An emergency stop button sits on top of a robot's plastic head, but a blow on it must go into the metal mast, not the plastic. Two pillars, 96 mm apart, carry the button's plate.
- Below: M8 threads in the mast, 24 mm deep. A 3 mm plastic floor and a 3 mm aluminium plate with 9 mm holes lie on top and are clamped by the same joint.
- Above: a 5 mm plate, its underside 137 mm over the aluminium plate, held by M5 countersunk screws 16 mm long.
- The button is 36 mm outside one pillar and 6 mm behind the line through both; allow a blow of 250 N straight down.
- They are fitted from above, inside the open head.
- 300 a year.

The blow lands outside the pair, so the near pillar is pressed with 250 x 132 / 96 = 344 N and the far one pulled with 94 N. On hexagon bar 13 mm across flats the press alone is under 3 MPa. The plate is screwed flat to the pillars, so it bends them as well: at worst the near one takes all of 250 x 36 = 9000 N mm from the overhang and 250 x 6 = 1500 N mm from the offset. That makes just under 50 MPa in all, against a yield strength of about 240 MPa, so strength does not set the size. The hexagon does: it takes a common 13 mm socket from above, and its end covers the 9 mm hole with a shoulder all round.

The bar is aluminium 6061-T6, sawn, with a body 137 mm long. An M8 stud 24 mm long is turned on its lower end. It passes 6 mm of clamped layers and enters the mast by 18 mm. A 3 mm neck under the shoulder lets the thread run out, so the shoulder seats fully. The top has an M5 thread 14 mm deep for the 11 mm of screw that comes through the plate.

CAD program (OpenSCAD, mm):

```openscad
// Stop pillar.

$fn = 96;
eps = 0.01;

MAST_TOP = 1210;
HEAD_TOP = 1364;
PANEL_T = 3;
LID_T = 5;
STOP_PLATE_T = 5;
STOP_PLATE_TOP = HEAD_TOP - LID_T - 1;  // the stop button stands on the mast, clear of the lid
PILLAR_Z = MAST_TOP + 2 * PANEL_T;
PILLAR_FLATS = 13;
PILLAR_STUD = 24;
PILLAR_NECK = [6.4, 3];  // diameter, length
PILLAR_THREAD = 14;
PILLAR_L = STOP_PLATE_TOP - STOP_PLATE_T - PILLAR_Z;

// A blind tapped hole that goes down from z = 0.
module tapped_hole(d, core, thread, deep) {
    rotate_extrude()
        polygon([
            [0, eps], [d / 2, eps], [d / 2, -thread], [core / 2, -thread],
            [core / 2, -deep], [0, -deep - 0.3 * core]
        ]);
}

// The threaded stud below z = 0, with its neck and chamfered end.
module stud() {
    r = 8 / 2;
    neck = PILLAR_NECK[0] / 2;
    rotate_extrude()
        polygon([
            [0, eps], [neck, eps], [neck, -PILLAR_NECK[1]], [r, -PILLAR_NECK[1]],
            [r, 1 - PILLAR_STUD], [r - 1, -PILLAR_STUD], [0, -PILLAR_STUD]
        ]);
}

module pillar() {
    difference() {
        union() {
            cylinder(r = PILLAR_FLATS / 2 / cos(30), h = PILLAR_L, $fn = 6);
            stud();
        }
        translate([0, 0, PILLAR_L])
            tapped_hole(5, 4.2, PILLAR_THREAD, PILLAR_THREAD + 4);
    }
}

pillar();
```
